- Middle support of an aileron 442 long; it also fixes where the aileron sits along the wing.
- Datum: the hinge axis at mid-lug, mm.
- A 2 rod runs along the axis. Bearings in the wing, just beyond the aileron's ends, set its line, so this support mustn't force it.
- The wing's rear web is a flat face 7.5 ahead of the axis.
- The aileron's nose has a radius of 5.1 and a notch 4 wide here, which ends 4 behind the axis. Its ends have 2 of free gap.
- The skins leave 4.9 below the axis and 5.4 above.
- Load 5 N in any direction; travel 20° one way, 15° the other.
- Dust and rain reach it. Two in each aircraft: 200 a year.

The space is a 4 mm notch and a 7.5 mm reach, so the lug is a small T in printed nylon.

Its foot is 16 × 9 × 1.2 mm, nearly as tall as the skins allow, to spread the glue on the web. It leaves 1.2 mm to the aileron's nose. A 3 mm wide arm, 6 mm high, carries a 6 mm eye. At the foot 5 N along the wing, the worst direction, makes 5 × 6.3 / 9 mm³ = 3.5 MPa.

The arm has 0.5 mm each side in the notch. That is less than the 2 mm end gaps, so the aileron touches here first and can grow towards both ends.

The bore is 2.3 mm: it stops the rod bowing but leaves alignment to the end bearings.

The part in CadQuery (millimetres):

```python
"""Aileron lug. The middle bearing, on the rear web; about the hinge."""

import cadquery as cq

RIB = 1.5
AILERON_AT = (197, 5.4)
WEB_X = 188
PIN_D = 2

web = WEB_X + RIB - AILERON_AT[0]
plate = cq.Workplane("XY", origin=(web, 0, 0)).box(1.2, 16, 9, centered=(False, True, True))
arm = cq.Workplane("XY", origin=(web, 0, 0)).box(-web, 3, 6, centered=(False, True, True))
lug = (
    plate.union(arm)
    .union(cq.Workplane("XZ").circle(6 / 2).extrude(1.5, both=True))
    .cut(cq.Workplane("XZ").circle((PIN_D + 0.3) / 2).extrude(2, both=True))
)

result = lug
```
